- Carries a gear hobbing machine's swivelling hob head up and down the column; 60 a year.
- Millimetres from where the swivel axis meets the ways' front plane; x forward, z up.
- Ways: y 164 to 224 each side, 48 deep. Side wear must be adjustable.
- Travel 385. At the bottom the column's foot is at z -220 and a stop at -167; at the top a stop is at 355.
- It enters from above through a slot 210 wide, reaching x -296.
- Head: face at x 62, spigot 224, M12 T-bolts on radii 176 and 292; swings 45 degrees each way by a worm at x 28, z -126.
- Drive: splined shaft 42 at x -220, mitre gears, bearing sleeve 90 with its flange at x 20.
- Feed nut 58 at x -60, y 65, flange at z 190; ropes at x -102, y ±32.
- Cut 7 kN at x 310. Oil, chips.

The cut acts 370 mm in front of the feed screw, so it tips the slide with 7,000 x 0.37 = 2,590 N m. Length on the ways resists that. The slide is 565 mm long, which leaves 5 mm to the foot and 5 mm to the upper stop.

Behind the ways, one neck holds the nut, the ropes and the mitre gears' housing. It is 204 mm wide, to pass the 210 slot. A web on it meets both stops.

All this is one GJL-300 casting from a foam pattern, which needs no draft around neck and housing. The iron can be scraped to the ways.

The head's face, its 224 recess and two circular T-slots are turned together, so the head stays centred as it swings. The outer slot runs out at the lower edge; beyond 7 degrees of tilt one way, one bolt there must come out.

One cheek stands 6 mm off its way for a gib with three set screws, which takes up side wear. An oil gallery feeds a groove on each way.

The part in FreeCAD (millimetres):

```python
"""Hob slide."""

import math
import FreeCAD as App
import Part
from FreeCAD import Vector

X, Y, Z = Vector(1, 0, 0), Vector(0, 1, 0), Vector(0, 0, 1)
SIDES = (-1, 1)


def ring(centre, circle, count, start=45):
    """Places on a bolt circle about the x axis."""
    angles = [math.radians(start + 360 * k / count) for k in range(count)]
    return [centre + (Y * math.cos(a) + Z * math.sin(a)) * (circle / 2) for a in angles]


def grid(xs, ys, zs):
    """Places at every combination of the given coordinates."""
    xs, ys, zs = (v if isinstance(v, (tuple, list)) else [v] for v in (xs, ys, zs))
    return [Vector(x, y, z) for x in xs for y in ys for z in zs]


def both(half, middle=0):
    return (middle - half, middle + half)


def inset(span, by):
    return (span[0] + by, span[1] - by)


HOB_X = 250
HOB_Z = 1142
SLIDE_RANGE = (-125, 260)
SLEEVE_D = 90
SLEEVE_FLANGE = 20
SLEEVE_CIRCLE = 110
SPLINE_D = 42
SCREW_D = 40
HOB_MITRE_BACK = 75
HOB_MODULE, HOB_PINION, HOB_GEAR = 3, 18, 72  # module and teeth
FEED_CENTRES = (50 + 3 * 40) / 2
SWIVEL_CENTRES = (36 + 3 * 72) / 2  # 5 degrees a turn, self-locking
MAIN_X = -220
UPRIGHT_X = -145
SCREW_X, SCREW_Y = UPRIGHT_X + FEED_CENTRES, 65
WAY_Y = (164, 224)
WAY_DEPTH = 48
GAP_HALF = 105
GAP_SILL = 850
CAP_UNDER = 1757
ROPE_Y = 32
DOG_ANGLE = (75, 45, 6)
SLIDE_HALF, SLIDE_Z, SLIDE_FACE, RING_R, SLOT_RADII = 256, (-215, 350), 62, 317, (176, 292)
NUT_LUG_Z = (90, 190)
SPIGOT_D = 224
CARRIER_D = 112
PINION_X = HOB_X - HOB_MODULE * (HOB_PINION + HOB_GEAR) / 2
SWIVEL_SEAT = PINION_X - HOB_MITRE_BACK - SLEEVE_FLANGE
SWIVEL_REACH = SWIVEL_SEAT - MAIN_X - HOB_MITRE_BACK
BRACKET_Z = (-20, 125)
TRIP_POSTS = grid(-38, SLIDE_HALF, (-175, 290))
SLIDE_CLIP = Vector(-12, -SLIDE_HALF, 182)

# screws: diameter, length, seats under the heads, way out, grip
SLEEVE_SCREWS = (8, 25, ring(Vector(SWIVEL_SEAT + 11, 0, 0), SLEEVE_CIRCLE, 4), X, 11)
SLIDE_KEEPER_SCREWS = (10, 40, grid(-WAY_DEPTH - 20, both(243), (-190, -110, 160, 240, 320)), -X, 20)
SLIDE_NUT_SCREWS = (8, 30, grid(both(38, SCREW_X), SCREW_Y, NUT_LUG_Z[1] + 12), Z, 12)
TANGENT_SCREWS = (10, 40, grid(-104, (-240, -200), 110), -X, 25)
CARRIER_SCREWS = (8, 25, grid(both(54, MAIN_X), both(54), -125), -Z, 14)
DOG_SCREWS = (6, 20, grid(MAIN_X, 68 + DOG_ANGLE[2], (15, 32)), Y, DOG_ANGLE[2])
WIPER_T, WIPER_PLATE_T = 4, 2
SLIDE_WIPER_SCREWS = [(4, 12, grid(12, [s * y for s in SIDES for y in inset(WAY_Y, 5)], z + way * (WIPER_T + WIPER_PLATE_T)), Z * way, WIPER_T + WIPER_PLATE_T)
                      for way, z in zip(SIDES, SLIDE_Z)]
SCALE_SCREWS = (4, 12, ring(Vector(SLIDE_FACE + 3, 0, 0), 421, 10, 0), X, 3)
LAMP_SCREWS = (5, 16, grid(SLIDE_FACE - 2, both(18, -205), (288, 336)), X, 6)
CLIP_SCREW = (4, 8, [SLIDE_CLIP - Y], -Y, 1)


def block(x, y, z, r=0, axis=Z):
    """A box between limits, with its edges along the axis rounded."""
    box = Part.makeBox(x[1] - x[0], y[1] - y[0], z[1] - z[0], Vector(x[0], y[0], z[0]))
    if not r:
        return box
    return box.makeFillet(r, [e for e in box.Edges if abs(e.tangentAt(e.FirstParameter).dot(axis)) > 0.99])


def bore(places, axis, d, length):
    """Cylinders that start at the places and run along the axis."""
    return [Part.makeCylinder(d / 2, length, p, axis) for p in (places if isinstance(places, list) else [places])]


def tapped(d, length, seats, out, grip):
    """Tapped holes for a set of screws, half a diameter deeper than the tip."""
    return bore([p - out * grip for p in seats], -out, d, length - grip + d / 2)


NUT_D, NUT_L, NUT_LUG_L = 58, 80, 68
ROLLER_HALF = 100
TEE_LIP, GIB_T, STOP_R = 15, 6, 135
SLIDE_GLASS = Vector(12, -SLIDE_HALF, 272)
SLIDE_GALLERY, SLIDE_NIPPLE, WAY_MIDDLE = SLIDE_GLASS + X * 8, Vector(20, -130, SLIDE_Z[1]), sum(WAY_Y) / 2
SLIDE_NUT_NIPPLE, SLIDE_NUT_PLUG = Vector(32, SCREW_Y, SLIDE_Z[1]), Vector(-118, SCREW_Y, NUT_LUG_Z[1] - NUT_LUG_L / 2)
GIB_SCREWS = grid(-WAY_DEPTH / 2, WAY_Y[1] + GIB_T, (-160, 70, 285))
SWIVEL_WORM_AT = Vector(28, 0, -SWIVEL_CENTRES)
SWIVEL_WORM_Y = (-26, 36)
SWIVEL_ROD_D = 16
SWIVEL_ROD_Y = (-56, 300)
SWIVEL_POCKET_FLOOR = SWIVEL_WORM_AT.x - 23
SWIVEL_STOP = Vector(SLIDE_FACE, 0, STOP_R)
SWIVEL_DIAL_R = 20
POINTER_D = 3
POINTER_SEAT = 10
SWIVEL_INDEX = SWIVEL_WORM_AT + Vector(0, SWIVEL_ROD_Y[1], SWIVEL_DIAL_R + 2.5)
ROPE_ENDS = grid(-102, both(ROPE_Y), NUT_LUG_Z[1])
KEEPER_X, SLIDE_LUG_Z = (-WAY_DEPTH - 31, -WAY_DEPTH), (-83, BRACKET_Z[1] + 2)
SLIDE_SCREWS = (SLIDE_KEEPER_SCREWS, SLIDE_NUT_SCREWS, TANGENT_SCREWS, CARRIER_SCREWS, SCALE_SCREWS, LAMP_SCREWS, DOG_SCREWS, *SLIDE_WIPER_SCREWS, CLIP_SCREW)


def on_ring(radius, angle, x):
    """A place on the slide's face, by its angle from +y toward +z."""
    return Vector(x, radius * math.cos(math.radians(angle)), radius * math.sin(math.radians(angle)))


def cushion():
    """The slide's plate, with all edges rounded but those of its back and its foot."""
    box = block((-WAY_DEPTH, SLIDE_FACE - 8), both(SLIDE_HALF), SLIDE_Z)
    return box.makeFillet(14, [e for e in box.Edges
                               if e.CenterOfMass.x > -WAY_DEPTH + 0.1 and e.CenterOfMass.z > SLIDE_Z[0] + 0.1])


def face_ring():
    """The round face with its conical back, rounded where the cone meets the rim."""
    back_r, back, rim, r = SLIDE_HALF - 10, -30, 34, 20
    turn = math.atan2(RING_R - back_r, rim - back)
    x = rim + r * math.tan(turn / 2)
    arc = [Vector(x - r * math.sin(a), 0, -(RING_R - r + r * math.cos(a))) for a in (turn, turn / 2, 0)]
    lines = Part.makePolygon([arc[2], Vector(SLIDE_FACE, 0, -RING_R), Vector(SLIDE_FACE, 0, 0),
                              Vector(back, 0, 0), Vector(back, 0, -back_r), arc[0]])
    profile = Part.Wire(lines.Edges + [Part.Arc(*arc).toShape()])
    return Part.Face(profile).revolve(Vector(0, 0, 0), X, 360)


def hob_slide_casting():
    slide = cushion().fuse(face_ring())
    slide = slide.cut(block(both(100), both(RING_R + 1), (-RING_R - 1, SLIDE_Z[0])))
    slide = slide.fuse(block((KEEPER_X[0], 10), (-SLIDE_HALF - 22, -182), SLIDE_LUG_Z, 10))
    slide = slide.cut(block((-WAY_DEPTH - 1, 0), (-WAY_Y[1], WAY_Y[1] + GIB_T), SLIDE_Z)).removeSplitter()
    slide = slide.fuse([
        # neck between the ways, with the nut's lug and the housing of the mitre gears
        block((-145, 0), (-62, 36), (-111, NUT_LUG_Z[1]), 10),
        block((-145, 0), both(62), both(62), 20, X),
        block((-118, 0), both(ROLLER_HALF - 2), NUT_LUG_Z, 10),
        block((-100, 0), both(GAP_HALF - 3), NUT_LUG_Z, 10),
        # its web stops on the sill of the column and under the cap
        block((-40, 0), (-62, -30), (GAP_SILL - HOB_Z - SLIDE_RANGE[0], CAP_UNDER - HOB_Z - SLIDE_RANGE[1]), 4),
        block((MAIN_X - 68, -135), both(68), (-111, 76), 8),
        block((-12, 0), both(50), (-SWIVEL_CENTRES - 32, -100)),
        Part.makeCylinder(52 / 2, 60, SWIVEL_WORM_AT + Y * SWIVEL_ROD_Y[1], -Y),
    ]).removeSplitter()
    slide = slide.cut(block((MAIN_X - 70, MAIN_X + HOB_MITRE_BACK), both(57), (-HOB_MITRE_BACK, 64), 8, X))
    slide = slide.cut(bore(Vector(MAIN_X, 0, 0), Z, SPLINE_D + 6, 80))
    slide = slide.cut(Part.makeCone(SPLINE_D / 2, 52, 5, Vector(MAIN_X, 0, 71)))  # leads the oil that drips from the cap to the gears
    return slide.cut(bore(Vector(SCREW_X, SCREW_Y, -120), Z, SCREW_D + 6, 400))


def tee_slot(r, angle):
    """A circular T-slot 14 to DIN 650, its section drawn at the angle."""
    half = [(7, -1), (7, TEE_LIP), (12, TEE_LIP), (12, TEE_LIP + 9)]
    section = half + [(-u, v) for u, v in reversed(half)]
    points = [on_ring(r + u, angle, SLIDE_FACE - v) for u, v in section]
    return Part.Face(Part.makePolygon(points + points[:1])).revolve(Vector(0, 0, 0), X, 360)


MOUTH_ANGLES = (180, -48.5)
SLOT_MOUTHS = [on_ring(r, angle, SLIDE_FACE) for r, angle in zip(SLOT_RADII, MOUTH_ANGLES)]


def make_hob_slide():
    slide = hob_slide_casting()
    slide = slide.cut(bore(Vector(MAIN_X, 0, -111), Z, CARRIER_D, 40))
    slide = slide.cut(bore(Vector(SCREW_X, SCREW_Y, NUT_LUG_Z[1]), -Z, NUT_D, NUT_L - 10))
    slide = slide.cut(bore(ROPE_ENDS, -Z, 12, 30))
    # spigot recess and circular T-slots for M12
    slide = slide.cut(bore(Vector(SWIVEL_SEAT, 0, 0), X, SPIGOT_D, SLIDE_FACE))
    slide = slide.cut(bore(Vector(SWIVEL_SEAT, 0, 0), -X, SLEEVE_D, SWIVEL_REACH))
    slide = slide.cut(tapped(*SLEEVE_SCREWS))
    for r, angle in zip(SLOT_RADII, MOUTH_ANGLES):
        slide = slide.cut(tee_slot(r, angle))
    slide = slide.cut(bore(SLOT_MOUTHS, -X, 34, TEE_LIP + 9))
    slide = slide.cut(bore(SWIVEL_STOP, -X, 12, 31))
    slide = slide.cut(block((SWIVEL_POCKET_FLOOR, SLIDE_FACE), inset(SWIVEL_WORM_Y, -0.1), (-SWIVEL_CENTRES - 24, -95), 9, X))
    slide = slide.cut(bore(SWIVEL_WORM_AT + Y * SWIVEL_ROD_Y[1], -Y, SWIVEL_ROD_D, SWIVEL_ROD_Y[1] - SWIVEL_ROD_Y[0] + 4))
    slide = slide.cut(bore(SWIVEL_INDEX, -Y, POINTER_D, POINTER_SEAT))
    slide = slide.cut(bore(GIB_SCREWS, Y, 8, 60))
    slide = slide.cut(bore(TRIP_POSTS, -Y, 8, 16))
    # the gallery behind the sight glass feeds a cross groove on each way
    grooves = grid(0, both(WAY_MIDDLE), SLIDE_GALLERY.z)
    slide = slide.cut(bore(SLIDE_GLASS, Y, 33, 12))
    slide = slide.cut(bore(SLIDE_GALLERY, Y, 12, SLIDE_HALF + WAY_MIDDLE + 8)
                      + bore(SLIDE_NIPPLE, -Z, 10, 10)
                      + bore(SLIDE_NIPPLE, -Z, 8, SLIDE_NIPPLE.z - SLIDE_GALLERY.z)
                      + bore(grooves, X, 3, SLIDE_GALLERY.x))
    slide = slide.cut(bore(SLIDE_NUT_NIPPLE, -Z, 10, 10)
                      + bore(SLIDE_NUT_PLUG, X, 8, 14)
                      + bore(SLIDE_NUT_NIPPLE, -Z, 5, SLIDE_NUT_NIPPLE.z - SLIDE_NUT_PLUG.z + 1)
                      + bore(SLIDE_NUT_PLUG, X, 6, SLIDE_NUT_NIPPLE.x - SLIDE_NUT_PLUG.x + 1))
    for at in grooves:
        slide = slide.cut(block((0, 1.5), both(22, at.y), both(3, at.z), 2.5, X))
    slide = slide.cut([hole for screws in SLIDE_SCREWS for hole in tapped(*screws)])
    return slide.removeSplitter()


result = make_hob_slide()
Part.show(result)
```
